Carries a stepper motor beside a driven shaft, and sets the tension of the toothed belt between them.

- Datum: the driven shaft's axis and the flat face of the drive block it leaves. "Up" is toward the motor.
- Block: four M4 threads at ±30 mm across, 25 mm below and 10 mm above the axis.
- Shaft: 10 mm, with a circlip on the block's face that sweeps 16.2 mm.
- Motor: NEMA 23, 38.1 mm pilot, holes on a 47.14 mm square for M5 screws from the motor's side. It lies on the block's side of the plate, 63.46 mm above the shaft, and weighs 1.05 kg.
- The motor must come 6 mm closer to pass the belt over the pulley flanges, and go 1.5 mm further out to tension it.
- A sheet guard, 70 mm wide inside, goes over the part. Its top wall lies 104.5 mm above the axis and is fixed there by two M3 screws, 48 mm apart and 4 mm from the block's face.
- Belt pull: about 250 N.
- 400 a year.

The belt is an endless loop of fixed length, so the whole plate slides and takes the motor with it. Four slots, 4.5 x 12 mm, allow 7.5 mm of movement. They sit 2.25 mm above the screws' nominal places, which splits it into 6 mm inward and 1.5 mm outward.

The shaft's hole shares that shift. At 25 mm across it leaves 8.75 mm of radius at either end of the slide, and the circlip needs 8.1 mm.

The plate is milled from 8 mm 6061, which gives the M5 motor screws a full thread and the top edge room for two M3 threads that hold the guard. The motor's pilot sits in a 38.2 mm bore with a lead-in. The width of 69.4 mm clears the guard by 0.3 mm a side and still leaves 2.4 mm of metal outside the slots. Anodising protects the sliding face.

The part in CadQuery (millimetres):

```python
"""Reducer plate. The origin is on the driven shaft's axis, in the block's face; y runs up to the motor, z away from the block."""

import cadquery as cq

REDUCER_C = 63.46
COVER, COVER_T, COVER_MID, REDUCER_L, REDUCER_T = (72, 145, 45), 1, 33, 138, 8
REDUCER_SLACK, REDUCER_TAKE_UP = 6, 1.5  # the plate slides in until the belt passes the flanges, and out to tension it
REDUCER_SCREWS, COVER_SCREW_PITCH = [(x, y) for x in (-30, 30) for y in (-25, 10)], 48
NEMA23 = dict(holes=47.14, pilot=38.1)
PITCH = {3: 0.5, 4: 0.7, 5: 0.8, 6: 1, 8: 1.25, 12: 1.75}
TAP_DRILL = {3: 2.5, 4: 3.3, 5: 4.2, 6: 5, 8: 6.8, 12: 10.2}
CLEAR = {3: 3.4, 4: 4.5, 5: 5.5, 6: 6.6}


def tapped(body, points, size, depth):
    """Blind threads, drilled three pitches deeper."""
    return (
        body.pushPoints(points)
        .hole(size, depth)
        .pushPoints(points)
        .hole(TAP_DRILL[size], depth + 3 * PITCH[size])
    )


top, shift = COVER_MID + COVER[1] / 2 - COVER_T, (REDUCER_SLACK - REDUCER_TAKE_UP) / 2

plate = (
    cq.Workplane("XY", origin=(0, top - REDUCER_L, 0))
    .box(COVER[0] - 2 * COVER_T - 0.6, REDUCER_L, REDUCER_T, centered=(True, False, False))
    .edges("|Z")
    .fillet(2)
)
plate = plate.faces(">Z").workplane(origin=(0, shift, REDUCER_T)).hole(25)

# NEMA 23, its bore with a lead-in of 0.5
plate = plate.faces(">Z").workplane(origin=(0, REDUCER_C, REDUCER_T)).hole(NEMA23["pilot"] + 0.1)
plate = plate.faces("<Z").edges("%CIRCLE").edges(cq.selectors.RadiusNthSelector(-1)).chamfer(0.5)
plate = (
    plate.faces(">Z")
    .workplane(origin=(0, REDUCER_C, REDUCER_T))
    .rarray(NEMA23["holes"], NEMA23["holes"], 2, 2)
    .hole(5)
)

plate = (
    plate.faces(">Z")
    .workplane(origin=(0, shift, REDUCER_T))
    .pushPoints(REDUCER_SCREWS)
    .slot2D(CLEAR[4] + REDUCER_SLACK + REDUCER_TAKE_UP, CLEAR[4], 90)
    .cutThruAll()
)

plate = tapped(
    plate.faces(">Y").workplane(origin=(0, top, REDUCER_T / 2)),
    [(-COVER_SCREW_PITCH / 2, 0), (COVER_SCREW_PITCH / 2, 0)],
    3,
    7,
)

result = plate
```
